- The last gear of a positioner's drive: it turns the hollow spindle shaft that carries the chuck.
- Datum: spindle axis, z = 0 at the gearbox's mid-plane.
- Driving pinion: 15 teeth, module 1.5, helix 19.1 degrees left-hand, shift +0.2, 27.4 mm over the tips, z 0 to 20, axis 50 mm away. Ratio 48:15.
- Shaft: 40.012 mm, with a 42 mm collar that ends at z = 1, and a key 8 x 7 x 16 centred on z = 10. The shaft is pushed up through the gear, bearing seat first.
- Above: a support ring, 40 to 50 mm across, from z = 19.
- Fitting: through a mouth 126 x 40 mm in the gearbox's side.
- Load: 22 N m either way, to 60 rpm, in semi-fluid grease.
- Indexing matters: play at the teeth about 0.1 mm.
- 300 a year.

Pinion and centres fix the tooth count and helix: 48 teeth, right-hand, with a shift of −0.2 to match the pinion. I take a slice of 16MnCr5 bar, turn it, hob it, broach the keyway, case-harden it and grind the bore.

The gear fills the space between collar and support ring, z 1 to 19, and is 78.6 mm over the tips. It passes the mouth lying flat. At 22 N m the tooth force is 22 / 0.0381 = 580 N over 18 mm of face, so the plain disc needs no hub. Over the keyway, 12.6 mm remain to the tooth roots.

The bore is 40.04 mm, 0.03 over the shaft, because the gear has to slide over the ground bearing seat. The key takes the torque. Chamfers at the bore are only 0.3 mm, since the collar is a mere 1 mm high and a larger one would eat its contact face.

The pair is hobbed with 0.12 mm of backlash, because hardening takes some of it. As cut, that is 0.19 degrees at the spindle.

The model, in build123d:

```python
"""Output gear."""

import math
from build123d import *

LEAD_IN = 0.5  # chamfer on shaft ends, spigots and mouths
COUNTER_X, COUNTER_Y = 48, -14
OUT_D = 40
PRESSURE_ANGLE = 20
HELICAL_BACKLASH = 0.12
HELICAL_MODULE, PINION_TEETH, WHEEL_TEETH, PROFILE_SHIFT = 1.5, 15, 48, 0.2
CENTRES = math.hypot(COUNTER_X, COUNTER_Y)
HELIX = math.degrees(math.acos(HELICAL_MODULE * (PINION_TEETH + WHEEL_TEETH) / 2 / CENTRES))
WHEEL_TIP_D, WHEEL_FROM, WHEEL_TO, WHEEL_BORE = 78.6, 1, 19, OUT_D + 0.04  # F7: the wheel slides over the bearing's seat, onto its key
SMALL_LEAD_IN = 0.3
KEY_8 = (8, 7, 4, 3.3)


def polar(radius, degrees):
    return radius * math.cos(math.radians(degrees)), radius * math.sin(math.radians(degrees))


def stepped(start, *steps, bore=False, lead_in=LEAD_IN):
    """(r, z) along a shaft or bore from z = start; each step is (diameter, z of its end). Corners that stand out are chamfered."""
    way, points = -1 if bore else 1, []
    for k, (d, end) in enumerate(steps):
        for z, other, along in ((start, k - 1, 1), (end, k + 1, -1)):
            rise = way * (d - steps[other][0]) / 2 if 0 <= other < len(steps) else math.inf
            points += [(d / 2 - way * lead_in, z), (d / 2, z + along * lead_in)][::along] if rise > lead_in else [(d / 2, z)]
        start = end
    return points


def half_section(outside, inside=None):
    """What a turned piece is revolved from; both lists of (r, z) run upward."""
    inside = inside or [(0, outside[0][1]), (0, outside[-1][1])]
    with BuildSketch(Plane.XZ) as sketch:
        Polygon(*outside, *reversed(inside), align=None)
    return sketch.sketch


def hub_keyway(key, bore):
    with BuildSketch() as sketch:
        Rectangle(bore / 2 + key[3], key[0], align=(Align.MAX, Align.CENTER))
    return sketch.sketch


def involute(angle):
    return math.tan(angle) - angle


def pitch_radius(module, teeth, helix):
    return module * teeth / 2 / math.cos(math.radians(helix))


def half_tooth(r, module, teeth, helix=0, shift=0, thinning=0, pressure=PRESSURE_ANGLE):
    """Half the angle (radians) that an involute tooth takes up at radius r."""
    normal = math.radians(pressure)
    across = math.atan(math.tan(normal) / math.cos(math.radians(helix)))
    base = pitch_radius(module, teeth, helix) * math.cos(across)
    return (math.pi / 2 + 2 * shift * math.tan(normal) - thinning / module) / teeth + involute(across) - involute(math.acos(min(1, base / r)))


def twist(module, teeth, helix):
    """Degrees that a helical tooth turns in a millimetre."""
    return math.degrees(math.tan(math.radians(helix)) / pitch_radius(module, teeth, helix))


def helical_teeth(module, teeth, helix, shift, backlash, tip_d, z0, z1):
    """A solid helical gear; one tooth lies on +x at half its width."""
    root, tip = pitch_radius(module, teeth, helix) + (shift - 1.25) * module, tip_d / 2
    flank = [(r, math.degrees(half_tooth(r, module, teeth, helix, shift, backlash / 2))) for r in (root + (tip - root) * k / 5 for k in range(6))]
    turn, step = twist(module, teeth, helix) * (z1 - z0), 360 / teeth
    with BuildSketch(Plane.XY.offset(z0)) as section:
        with BuildLine():
            for middle in (k * step - turn / 2 for k in range(teeth)):
                rising = Spline(*[polar(r, middle - a) for r, a in flank])
                falling = Spline(*[polar(r, middle + a) for r, a in reversed(flank)])
                ThreePointArc(rising @ 1, polar(tip, middle), falling @ 0)
                ThreePointArc(falling @ 1, polar(root, middle + step / 2), polar(root, middle + step - flank[0][1]))
        make_face()
    return Solid.extrude_linear_with_rotation(section.sketch.face(), (0, 0, z0), (0, 0, z1 - z0), turn)


WHEEL_INSIDE = stepped(WHEEL_FROM, (WHEEL_BORE, WHEEL_TO), bore=True, lead_in=SMALL_LEAD_IN)

with BuildPart() as gear:
    add(helical_teeth(HELICAL_MODULE, WHEEL_TEETH, HELIX, -PROFILE_SHIFT, HELICAL_BACKLASH, WHEEL_TIP_D, WHEEL_FROM, WHEEL_TO))
    revolve(half_section(WHEEL_INSIDE), Axis.Z, mode=Mode.SUBTRACT)
    extrude(hub_keyway(KEY_8, OUT_D), WHEEL_TO, mode=Mode.SUBTRACT)

result = gear.part
```
